- Keeps a 3.0 mm fibre cable from kinking where it leaves a small plug. The cable may be led away at 30 mm radius to any side.
- Distances run back from the front of a copper crimp ring on the cable's axis.
- Ring: 5.7 across up to 5.2, then a cone down to 3.5 at 6.8, ending at 10.0. It has two rounded grooves 0.25 deep, centred at 1.4 and 3.6.
- A flat face at -0.1 stops the part in front.
- A pull tab slides around it: its arms are 5.3 from the axis on each side, its crossbar 3.85 below, and its grip passes 3.2 above from 11.3 onward.
- It is pushed up the cable by hand after the plug is closed, and must stay there without glue.
- 200,000 a year.

The cable can bend any way, so the boot is round, and it is white TPE so that it bends along. It tapers from 7.4 mm across at the plug to 4.4 at the tail over 42 mm. The wall thins toward the tail as well, to 0.7, so stiffness fades out and the cable has no hard edge to fold over.

The tab decides the shoulder: the boot keeps nearly its full size over the ring, then drops to 6.4 across before the grip begins, and passes just under it.

No glue is allowed, so the ring holds it. The bore is 5.5 on a 5.7 ring, a bite of 0.1 all round, and two inner beads drop into the ring's grooves. Behind the ring's cone the bore narrows from 4.4 to 3.0 and closes on the jacket.

The mould opens along the axis. The core tapers the same way, and the beads are low enough for the soft part to be stripped off over them.

The part in OpenSCAD (millimetres):

```openscad
// SFP boot. y runs back along the cable's axis, and the crimp ring's front is at y = 59.1.

$fn = 96;
eps = 0.01;

PLAY = 0.1;
CABLE_D = 3.0;
SPIGOT_D = 5.0;
GROOVE = 0.25;
GROOVE_Y = [1.4, 3.6];
RING_T = 0.35;
RING_CONE = [5.2, 6.8];
BOOT_GRIP = 0.1;
GROOVED = [
    for (y = GROOVE_Y, p = [[0, -0.8], [GROOVE, -0.3], [GROOVE, 0.3], [0, 0.8]])
        [SPIGOT_D / 2 - p[0], y + p[1]]
];
S_HEAD_END = 59.0;
S_RING_Y = S_HEAD_END + PLAY;
S_BOOT_END = 101.0;

function shifted(points, r = 0, y = 0) = [for (p = points) p + [r, y]];

// An outline [radius, y], revolved about the y axis.
module turned(points) {
    rotate([-90, 0, 0])
        rotate_extrude()
            polygon(points);
}

// Two beads catch in the crimp ring's grooves; then it narrows onto the jacket
module boot_bore(start, ring, end) {
    r = SPIGOT_D / 2 + RING_T - BOOT_GRIP;
    seat = ring + RING_CONE[1];
    turned([
        [0, start - eps],
        [r, start - eps],
        each shifted(GROOVED, RING_T - BOOT_GRIP, ring),
        [r - 0.03, seat - 1],
        [2.2, seat + 0.5],
        [CABLE_D / 2, end],
        [CABLE_D / 2, end + eps],
        [0, end + eps]
    ]);
}

module boot() {
    difference() {
        turned([
            [0, S_HEAD_END],
            [3.7, S_HEAD_END],
            [3.6, 66],
            [3.2, 69],
            [2.2, S_BOOT_END],
            [0, S_BOOT_END]
        ]);
        boot_bore(S_HEAD_END, S_RING_Y, S_BOOT_END);
    }
}

boot();
```
